- Covers the drive servo of a robot's sliding carriage, and carries a circuit board and the end of a cable chain.
- Datum: the middle of the servo's outer face. u points toward the wall, a along the body, depth inward.
- Servo: 33.5 (u) x 58.5 (a) mm; M2.5 threads at u ±13.5, a ±26. A 26 mm idler disc turns at a = 15.5, 2 mm proud.
- Carriage plate: 41 mm deep.
- Board: 26 x 64 mm, M3 screws at u = −27, a ±28.5, on 3.5 mm spacers. Two plugs reach its underside from inside.
- Chain: swivels on an M3 screw in the face at u = −40, 11 mm deep, at a = +22 or −22 depending on the carriage. Its cable enters that face.
- Room: a ±39, u up to +27, but only +20.6 from 12 mm deep outward, where the hip's fork swings with its screw heads.
- Light cable loads, damp air.
- 60 a year.

Bosses on two faces, cable openings and a thin shell in one piece suit PA12 printed from powder; 60 a year would not repay a mould.

The box is 59.5 x 72 mm with 2.4 mm walls. Its top lies on the servo and is held by the servo's own four threads. The rim stops 0.3 mm short of the carriage plate, so the screws pull the top down on the servo and not the rim on the plate. A 27 mm hole clears the idler.

Printed threads would wear, so the board and the chain screw into heat-set M3 inserts, in bosses that reach 11 mm in from the outer face. The chain's face has a boss at both a = +22 and −22, which lets one housing serve every carriage. A 48 x 20 mm window in that face takes the chain's cable, and a 19 x 32 mm opening under the board passes the two plugs.

The model, in build123d:

```python
"""Carriage housing. X is u + 97, Y is a, and Z is 47 less the depth, so the outer face is up."""

from build123d import *

SHEET = 2
CLEAR = {2.5: 2.9, 3: 3.4, 4: 4.5, 5: 5.5, 8: 9}
INSERT, INSERT_HOLE = (4, 6), 8  # heat-set M3: across and long; the depth of its hole
HALF_W = 100
SERVO_HEAD = 13.75
SERVO_TAIL = 44.75
SERVO_T = 44
HORN_D = 26
SERVO_CORNERS = [(x, y) for x in (10.5, -41.5) for y in (-13.5, 13.5)]
GUIDE_H = 14
MODULE = 1
TEETH = 40
RACK_PITCH_Y = 117
PLATE_X = HALF_W + GUIDE_H
PLATE_T = 6
PLATE_HALF = 36
DRIVE_Y, DRIVE_Z = RACK_PITCH_Y - MODULE * TEETH / 2, (SERVO_TAIL - SERVO_HEAD) / 2
DRIVE_POCKET = 3
HOUSING_Y, HOUSING_WALL = (57, 116.5), 2.4
HOUSING_TOP = PLATE_T - DRIVE_POCKET + SERVO_T + HOUSING_WALL
CARRIAGE_BOARD_Y = 70
CARRIAGE_BOARD_HOLE = 28.5
CHAIN_END = (48, -22)
PX = (1, 0, 0)
PZ = (0, 0, 1)
NX = (-1, 0, 0)
NY = (0, -1, 0)
BASE, TOP = (Align.CENTER, Align.CENTER, Align.MIN), (Align.CENTER, Align.CENTER, Align.MAX)


def plane(origin, z=PZ, x=None):
    return Plane(origin, x_dir=x, z_dir=z)


def holes(face, points, d, depth):
    """Holes sunk into a face."""
    with Locations(face), Locations(*points):
        Cylinder(d / 2, depth, align=TOP, mode=Mode.SUBTRACT)


def posts(face, points, d, height):
    with Locations(face), Locations(*points):
        Cylinder(d / 2, height, align=BASE)


def rounded(x, y, r, on=Plane.XY):
    with BuildSketch(on) as s:
        RectangleRounded(x, y, r)
    return s.sketch


DRIVE_SCREWS = [(DRIVE_Y + y, DRIVE_Z + x) for x, y in SERVO_CORNERS]
CARRIAGE_BOARD_SCREWS = [(CARRIAGE_BOARD_Y, y) for y in (-CARRIAGE_BOARD_HOLE, CARRIAGE_BOARD_HOLE)]
CHAIN_BOSS_Z = HALF_W + SHEET + CHAIN_END[0] - PLATE_X

near, far = HOUSING_Y
rim, wall = PLATE_T + 0.3, HOUSING_WALL
floor, back = plane(((near + far) / 2, 0, rim), PZ, PX), plane((near, 0, 0), NX, NY)
bosses = [(y, CHAIN_BOSS_Z) for y in (-CHAIN_END[1], CHAIN_END[1])]
with BuildPart() as p:
    extrude(rounded(far - near, 2 * PLATE_HALF, 3, floor), HOUSING_TOP - rim)
    chamfer(p.edges().group_by(Axis.Z)[-1], 1.2)
    extrude(rounded(far - near - 2 * wall, 2 * (PLATE_HALF - wall), 1, floor), HOUSING_TOP - wall - rim, mode=Mode.SUBTRACT)
    top = Plane.XY.offset(HOUSING_TOP)
    posts(back.offset(-11), bosses, 9, 10)
    posts(top.offset(-11), CARRIAGE_BOARD_SCREWS, 11, 10)
    holes(back, bosses, INSERT[0], INSERT_HOLE)
    holes(top, CARRIAGE_BOARD_SCREWS, INSERT[0], INSERT_HOLE)
    extrude(rounded(48, 20, 5, back.shift_origin((near, 0, 19.5))), -wall, mode=Mode.SUBTRACT)  # the chain's cable goes in
    extrude(rounded(19, 32, 3, top.shift_origin((CARRIAGE_BOARD_Y, 0, HOUSING_TOP))), -wall, mode=Mode.SUBTRACT)  # two plugs come up to the board
    holes(top, [(DRIVE_Y, DRIVE_Z)], HORN_D + 1, wall)
    holes(top, DRIVE_SCREWS, CLEAR[2.5], wall)

result = p.part
```
